A small cap must close the rear end of a motor's encoder housing against splashing water and bring the sensor lead out upward; 1,000 are needed a year. Taking the housing's end face as datum, the housing is 40 mm across with a 29 mm bore and two M2.5 threads, 6 mm deep, at 17 mm either side of the axis. Inside, a circuit board's rear face lies 5 mm below the datum and carries two screw heads, 1.6 mm high and up to 12.5 mm from the axis, but its plug stands 1.3 mm out beyond the datum, up to 11.1 mm from the axis, and five thin wires must bend from there into an M6 cable gland with a 7 mm thread and an 8 mm hexagon. The next motor's cap leaves about 50 mm free behind.

At this number a turned cap needs no mould, so it is cut from 6061 bar. It matches the housing's 40 mm and is 10.5 mm high.

A spigot of 28.96 mm enters the bore by 3 mm, 2 mm short of the board and 0.4 mm short of its screw heads, and carries a 1 mm O-ring in a groove 0.7 mm deep. The hollow is 24 mm wide, which clears the plug by 0.9 mm. With a 2 mm end wall it leaves 7.2 mm behind the plug for the wires to turn.

The gland sits on top, 5 mm from the datum, on a flat 19 mm above the axis. The wall there is 19 − 12 = 7 mm, just the gland's thread. The two screws sit in notches 5.5 mm deep, open to the side, so their heads lie below the end face and 5 mm of metal stays under them.

The model, in CadQuery:

```python
"""Encoder cap. The datum, the housing's end face, lies at z = -168; the spigot points to +z, the end wall lies toward -z, and y is up."""

import cadquery as cq

EDGE = 0.5
FIT = 0.04
CLEAR = {2: 2.2, 2.5: 2.9, 3: 3.4, 4: 4.5, 5: 5.5, 6: 6.6, 12: 13}  # clearance holes
ENCODER_D = 40
MOUNT_END_Z = -168
CAP_END_Z = -178.5
CAP_SCREW = 2.5
CAP_PCD = 34
CAP_NOTCH = (5.5, 5.5)
GLAND_Z = -173
GLAND_FLAT = 19
GLAND_THREAD = 6
BOARD_ROOM_D = 29
CAP_BORE = 24
CAP_WALL = 2
CAP_SPIGOT_L = 3
CAP_GROOVE = (0.7, 1.4, 0.72)

CAP_CORD_Z = MOUNT_END_Z + CAP_GROOVE[0]
CAP_L = MOUNT_END_Z + CAP_SPIGOT_L - CAP_END_Z

# Turned body: flange, spigot and bore
cap = (
    cq.Workplane("XY", origin=(0, 0, CAP_END_Z))
    .circle(ENCODER_D / 2)
    .extrude(MOUNT_END_Z - CAP_END_Z)
    .faces("<Z").edges().fillet(1.5)
    .faces(">Z").edges().chamfer(EDGE)
    .faces(">Z").workplane()
    .circle((BOARD_ROOM_D - FIT) / 2)
    .extrude(CAP_SPIGOT_L)
    .faces(">Z").edges().chamfer(EDGE)
    .faces(">Z").workplane()
    .hole(CAP_BORE, CAP_L - CAP_WALL)
)

# Cord groove in the spigot
cord_groove = (
    cq.Workplane("XY", origin=(0, 0, CAP_CORD_Z))
    .circle(BOARD_ROOM_D / 2)
    .circle(BOARD_ROOM_D / 2 - CAP_GROOVE[2])
    .extrude(CAP_GROOVE[1])
)

# Screw holes, with notches for the heads that run out through the rim
cap_notches = (
    cq.Workplane("XY", origin=(0, 0, CAP_END_Z))
    .rarray(CAP_PCD + CAP_NOTCH[0], 1, 2, 1)
    .slot2D(2 * CAP_NOTCH[0], CAP_NOTCH[0])
    .extrude(CAP_NOTCH[1])
)
cap_holes = (
    cq.Workplane("XY", origin=(0, 0, CAP_END_Z))
    .rarray(CAP_PCD, 1, 2, 1)
    .circle(CLEAR[CAP_SCREW] / 2)
    .extrude(CAP_L)
)

# Cable gland: a flat on top and a hole from it into the bore
gland = cq.Workplane("XZ", origin=(0, GLAND_FLAT, GLAND_Z))
gland_flat = gland.rect(ENCODER_D, ENCODER_D).extrude(-2)
gland_hole = gland.circle(GLAND_THREAD / 2).extrude(GLAND_FLAT / 2)

result = (
    cap.cut(cord_groove)
    .cut(cap_notches)
    .cut(cap_holes)
    .cut(gland_flat)
    .cut(gland_hole)
)
```
